Please design the floor of a 125 kg battery cabinet that rolls on castors. Datum: underside, x from the middle, y rearward from the front wall's outer face.

- Front wall's inner face at y 1.5, rear panel's at 561.2. Each takes two M5 bolts at x ±94, 12 up.
- Side panels' inner faces at x ±123.7, one M4 screw each at y 155, 12 up.
- Upright flanges of both walls start 20.5 up.
- Castors at x ±87, y 40 and 524: four M6 each on a 48 square, driven from below.
- Swing-out arms: M6 at x ±55 and ±107, y 160 and 404, from below.
- Fascia: M4 from below at x ±35, y 15.
- Earth stud M6 at x 110, y 455.

Two separate beams on the floor carry the batteries from castor to castor. One castor may see 620 N. Indoor use. We need 2,000 a year.

The neighbours bolt to this piece from outside or below, and nobody can hold a nut once the cabinet is built. So it is a pan of 2 mm DC01 with holes for clinch nuts: 8.7 for the 24 M6, 6.4 for the M5 and 5.4 for the M4.

All four edges fold up into rims 20 high, just under the wall flanges at 20.5. The rims' outer faces are 247.4 apart across and 559.7 lengthwise, so they meet the panels and walls directly. An M5 nut body 8.7 across, centred 12 up, clears both the bend and the rim's edge.

The two fascia screws thread into collars drawn from the floor. With the 1.3 collar they get 3.3 of thread and need no nut.

At 2,000 a year the blank is punched and folded. The rims stop short of each other at the corners, so all four can be bent. Powder coating follows, with threads and earth points masked.

The model, in FreeCAD:

```python
"""Base. A pan with four upturned rims"""

import math

import FreeCAD as App
import Part
from FreeCAD import Vector

X, Y, Z = Vector(1, 0, 0), Vector(0, 1, 0), Vector(0, 0, 1)
SIDES = (-1, 1)
WIDTH = 250
DEPTH = 590
FASCIA_DEPTH = 26
SKIN, FRAME, BASE = 1, 1.5, 2  # sheet thicknesses; every inside radius is one thickness
HALF = WIDTH / 2
FIT = 0.3  # room under a cover's folded edge, for the tolerance of bends and paint; its screws draw the edge in
PANEL_X = HALF - FIT
INNER = PANEL_X - SKIN
BACK = DEPTH - FASCIA_DEPTH
REAR = BACK - SKIN - FIT  # outer face of the rear panel
REAR_IN = REAR - FRAME
CLINCH = {4: 5.4, 5: 6.4, 6: 8.7}
COLLAR = 1.3  # height of an extruded, tapped hole
EARTH_THREAD = 6  # clinch studs, pressed into holes of their own size
TONGUE_SCREW = (35, 15)
RAIL_SCREW_Y = (155, 413)
BASE_SCREW_H = 12
BASE_RIM = 20
BASE_BOLT = (94, 12)
BASE_MID, BASE_RIM_L = (FRAME + REAR_IN) / 2, REAR_IN - FRAME - 6 * BASE
CASTOR_X, CASTOR_INSET = 87, 40
CASTORS = [(s * CASTOR_X, y) for y in (CASTOR_INSET, BACK - CASTOR_INSET) for s in SIDES]  # the front pair is braked
CASTOR_HOLES = 48
CASTOR_BOLTS = [(x + i * CASTOR_HOLES / 2, y + j * CASTOR_HOLES / 2) for x, y in CASTORS for i in SIDES for j in SIDES]
ARM_X = 55
ARM_INSET = 160
ARM_SLOT_R = 52
ARMS = [(s, y, fold) for y, fold in ((ARM_INSET, 1), (BACK - ARM_INSET, -1)) for s in SIDES]  # side, pivot, and the way along y that it folds
ARM_BOLTS = [(s * x, y) for s, y, _ in ARMS for x in (ARM_X, ARM_X + ARM_SLOT_R)]  # the pivot, and the clamp in the slot
BASE_STUD = (110, 455)


def flange(corner, out, up, length, height, t):
    """A square bend and its leg. corner: middle of the sharp outside edge; out: from the web to that edge; up: along the leg."""
    along = out.cross(up)
    start = Vector(*corner) - along * (length / 2)

    def at(a, b):
        return start + out * a + up * b

    def bend(r):
        d = r * math.sqrt(0.5)
        return Part.Arc(at(-2 * t, 2 * t - r), at(-2 * t + d, 2 * t - d), at(-2 * t + r, 2 * t)).toShape()

    profile = Part.Wire([
        bend(2 * t),
        Part.makeLine(at(0, 2 * t), at(0, height)),
        Part.makeLine(at(0, height), at(-t, height)),
        Part.makeLine(at(-t, height), at(-t, 2 * t)),
        bend(t),
        Part.makeLine(at(-2 * t, t), at(-2 * t, 0)),
    ])
    return Part.Face(profile).extrude(along * length)


def pierce(part, d, points, way, t=FRAME):
    """Round holes from points on one face of the sheet; way leads into the metal."""
    return part.cut([Part.makeCylinder(d / 2, t, Vector(*p), way) for p in points])


def tap(part, d, points, way, t=FRAME):
    """Extruded, tapped holes; the collar stands on the far face."""
    collars = [Part.makeCylinder((d + t) / 2, t + COLLAR, Vector(*p), way) for p in points]
    part = part.fuse(collars).removeSplitter()
    return pierce(part, d, points, way, t + COLLAR)


flat = INNER - 2 * BASE
base = Part.makeBox(2 * flat, REAR_IN - FRAME - 4 * BASE, BASE, Vector(-flat, FRAME + 2 * BASE, 0))
for s in SIDES:
    base = base.fuse(flange((s * INNER, BASE_MID, 0), X * s, Z, BASE_RIM_L, BASE_RIM, BASE))
    base = pierce(base, CLINCH[4], [(s * INNER, RAIL_SCREW_Y[0], BASE_SCREW_H)], X * -s, BASE)
for y, out in ((FRAME, Y * -1), (REAR_IN, Y)):
    base = base.fuse(flange((0, y, 0), out, Z, 2 * flat, BASE_RIM, BASE))
    base = pierce(base, CLINCH[5], [(s * BASE_BOLT[0], y, BASE_BOLT[1]) for s in SIDES], out * -1, BASE)
base = base.removeSplitter()
base = pierce(base, CLINCH[6], CASTOR_BOLTS + ARM_BOLTS, Z, BASE)
base = pierce(base, EARTH_THREAD, [BASE_STUD], Z, BASE)
base = tap(base, 4, [(s * TONGUE_SCREW[0], TONGUE_SCREW[1]) for s in SIDES], Z, BASE)

result = base.removeSplitter()
Part.show(result)
```
